The lower half of a pump plunger supports its cup seal, holds the seat of its valve and opens the drain below. It works in a 76.2 mm bore, rocking by up to 3 degrees, and carries 340 N of water. The seal is 4 mm thick with a 48 mm hole, and is squeezed to 3.2 mm by a ring above, 62 mm across and 16 mm high, with a 1-7/8-12 female thread that starts 3 mm up. The valve is a 43 mm disc with a 9 mm stem, 32 mm long, which needs guiding and must not stick out below. For draining, this part presses on a heel that lies 24 to 30 mm from the axis and may be on any side. An owner must be able to hold it while unscrewing the ring; 4,000 a year.

Seat, thread and guide must share one axis, so they are turned in one chucking on a grey iron casting.

The flange is 71 mm across and 14 mm thick. It leaves 2.6 mm to the bore all round, enough for the rocking. Its lower face is an unbroken ring from 50 to 68 mm diameter, 65 mm across the flats, so it meets the heel whichever way the plunger is turned. Two flats, 66 mm apart, fit a vice.

Above the flange, a plain 47.6 mm land centres the seal; the thread begins after a relief. The seat is 35 mm above the lower face, which keeps the 32 mm stem inside.

The port is 35 mm at the seat. A 6 mm bridge carries the guide, 12 mm long with a 10 mm hole, loose enough for rust. About 510 mm² stays open at the narrowest level. Seat and threads are masked from the paint.

The part in CadQuery (millimetres):

```python
"""Cup holder."""

from math import radians, tan
import cadquery as cq

IN = 25.4
DRAFT = 2
SLOPE = tan(radians(DRAFT))
LEATHER = 4
HOLDER_R, HOLDER_RIM_R, HOLDER_H, HOLDER_CHAMFER, SEAT_Z = 35.5, 25, 14, 1.5, 35
HOLDER_AF = 66  # two flats for the vice
PLUNGER_THREAD = 1.875 * IN
RELIEF_D = 44.5
RELIEF_L = 4
RELIEF_Z = HOLDER_H + LEATHER  # below it a plain land centres the cup
VALVE_PORT, GUIDE_D, GUIDE_R, GUIDE_H, BRIDGE_W = 35, 10, 9, 12, 6


def turned(*corners):
    """A solid of revolution about Z through corners (r, z)."""
    return cq.Workplane("XZ").polyline(corners).close().revolve(360, (0, 0, 0), (0, 1, 0))


def bridge():
    """The bar across the holder's port, with the boss that guides the poppet."""
    section = cq.Sketch().circle(GUIDE_R).rect(VALVE_PORT + 6, BRIDGE_W).clean()
    return (
        cq.Workplane("XY", origin=(0, 0, HOLDER_H))
        .placeSketch(section)
        .extrude(GUIDE_H, taper=DRAFT)
    )


def between_flats():
    """The slab between the holder's two cast flats, which lean in from the top of its flange."""
    w, inside = HOLDER_AF / 2, HOLDER_AF / 2 - SEAT_Z * SLOPE
    side = [(inside, HOLDER_H - SEAT_Z), (w, HOLDER_H), (inside, HOLDER_H + SEAT_Z)]
    return (
        cq.Workplane("YZ")
        .polyline(side + [(-y, z) for y, z in side[::-1]])
        .close()
        .extrude(2 * HOLDER_R, both=True)
    )


r, z = PLUNGER_THREAD / 2, RELIEF_Z + RELIEF_L
holder = (
    turned((HOLDER_RIM_R, 0), (HOLDER_R - HOLDER_CHAMFER, 0), (HOLDER_R, HOLDER_CHAMFER), (HOLDER_R, HOLDER_H), (r, HOLDER_H),
           (r, RELIEF_Z), (RELIEF_D / 2, RELIEF_Z), (RELIEF_D / 2, z), (r, z), (r, SEAT_Z - 1.5), (r - 1.5, SEAT_Z),
           (VALVE_PORT / 2, SEAT_Z), (VALVE_PORT / 2 - 1, HOLDER_H))
    .intersect(between_flats())
    .union(bridge())
    .cut(cq.Workplane("XY").circle(GUIDE_D / 2).extrude(SEAT_Z))
)

result = holder
```
